Seal between a glass bottle's lip and the screw-on base of a single-use vacuum filter. Without it no vacuum builds in the bottle.

Measured from the flat roof inside the base, in mm:
- The roof has a sealing bead, 38.5 mean diameter, 0.8 wide and 0.35 high.
- Round the seal is a plain bore of 45.3. An internal thread begins 2.5 below the roof.
- Air passes through a central opening of 32 in the roof; keep it clear. The bottle's bore is 30.

It holds 0.7 bar of vacuum after hand closing with at most 1.5 N m, and stays in the base when the bottle is unscrewed. It meets splashes of aqueous liquid and is sterilised by radiation. One is used in each of 500,000 filters a year.

Hand torque limits the squeeze, so the ring must be soft: silicone of 40 Shore A. At 1.5 mm thick, it lets the 0.35 mm bead sink in fully at 23% squeeze. That takes an estimated 100 N, which over the bead's 97 mm² is about 1 MPa, against 0.07 MPa of vacuum. The closing torque is still to be tested.

A flat ring needs no mould. Bore and outline are cut from sheet in one stroke of a steel-rule die, and the 6.8 mm web is wide enough to cut cleanly.

The outside is 45.6 mm, 0.3 mm over the base's bore, so the ring holds by a light press. Ring and bead together take 1.85 mm of the 2.5 mm above the thread, which then keeps the ring from dropping out. The 32 mm bore matches the air opening.

The part in FreeCAD (millimetres):

```python
"""Gasket."""

import FreeCAD as App
import Part
from FreeCAD import Vector

THREAD_D = 45.3
GASKET_D, GASKET_BORE, GASKET_T = THREAD_D + 0.3, 32, 1.5  # 40 Shore A: about 100 N sinks the bead

gasket = Part.makeCylinder(GASKET_D / 2, GASKET_T)
bore = Part.makeCylinder(GASKET_BORE / 2, GASKET_T + 2, Vector(0, 0, -1))

result = gasket.cut(bore)
Part.show(result)
```
